A dispenser meters up to 1 ml with this piston, without any soft seal. It runs in a borosilicate cylinder, bore 4.5 mm and 107 mm long, each bore gauged before its piston is made. With the cylinder's foot as zero, the piston's tip rests at −2 mm and rises 62.9 mm. A plastic head will be moulded round its upper end; the head's underside is at 121 mm, and 3.3 mm of piston may enter it. Suction pulls with up to 1.6 N, the hand presses with up to 30 N. Leakage at 0.6 bar should stay well under 1 µl a second with water. It touches concentrated acids (never hydrofluoric acid), alkalis and solvents and must not seize at 121 °C. Yearly quantity 20,000, in matched pairs.

Without a soft seal, the liquid film itself must seal. At a gap of 5 µm a side and 43 mm of engaged length, water at 0.6 bar leaks about 0.2 µl/s past a centred piston, and up to 2.5 times as much, 0.5 µl/s, past one that lies against the side of the bore. That is half the limit at worst. The piston is therefore Ø4.49, ground to its own gauged cylinder.

Quartz glass expands less than borosilicate, so the gap opens slightly in the autoclave and the pair cannot seize. It also stands the acids and solvents. Strong alkalis etch both glasses, slowly when cold and faster when hot, and so widen the gap: the pump must be rinsed after them, and always before the autoclave.

Only the lowest 45 mm is a fitted land. It lies wholly inside the bore when raised, and all but its lowest 2 mm does at rest. Above it the shank is 0.05 mm a side smaller, so a slight bow in a 107 mm tube does not bind it. The tip has a slim chamfer to enter the bore.

The length is 126.3 mm. Near the top, a groove 0.25 mm deep with sloping sides keys the moulded head; with 1.6 N of pull it needs no more. The blank is cut from drawn rod, annealed and ground.

CAD program (build123d, mm):

```python
"""Piston, with z = 0 at its tip, which rests 2 mm below the cylinder's foot.

OUTLET_Z, CYLINDER_Z and the heights built on them count from a level 51 mm below that foot.
"""

from build123d import *

WALL = 2
OUTLET_Z = 49
BORE, PISTON_GAP = 4.5, 0.005  # each piston is ground to its own cylinder
CYLINDER_Z = 51
CYLINDER_L = 107
CYLINDER_TOP = CYLINDER_Z + CYLINDER_L
PAD_H = 3.7
CUSHION_H = 2.3
CUSHION_Z = CYLINDER_TOP + PAD_H
STOP_TOP = CUSHION_Z + CUSHION_H + WALL
HEAD_Z = 6
PISTON_Z, PISTON_LAND, PISTON_RELIEF = OUTLET_Z, 45, 0.05  # only the land fits the bore, so the tube's bow cannot bind it
PISTON_GRIP, GROOVE_AT, GROOVE_W, GROOVE_DEEP = 3.3, 1.6, 1, 0.25
PISTON_D, PISTON_L = BORE - 2 * PISTON_GAP, STOP_TOP + HEAD_Z + PISTON_GRIP - PISTON_Z


def turned(*corners, rounds=()):
    """A solid round z from (radius, z) corners; rounds: (corner's index, radius)."""
    with BuildPart() as body:
        with BuildSketch(Plane.XZ) as outline:
            Polygon(*corners, align=None)
            for index, radius in rounds:
                fillet(outline.vertices().sort_by_distance(corners[index])[0], radius)
        revolve(axis=Axis.Z)
    return body.part


def piston_outside():
    """Land, relieved shank, and the groove that holds the head."""
    land, shank, low, high = PISTON_D / 2, PISTON_D / 2 - PISTON_RELIEF, PISTON_L - GROOVE_AT - GROOVE_W / 2, PISTON_L - GROOVE_AT + GROOVE_W / 2
    return [(land - 0.3, 0), (land, 0.6), (land, PISTON_LAND), (shank, PISTON_LAND + 1), (shank, low - GROOVE_DEEP), (shank - GROOVE_DEEP, low),
            (shank - GROOVE_DEEP, high), (shank, high + GROOVE_DEEP), (shank, PISTON_L - 0.25), (shank - 0.25, PISTON_L)]


with BuildPart() as piston:
    add(turned((0, 0), *piston_outside(), (0, PISTON_L)))

result = piston.part
```
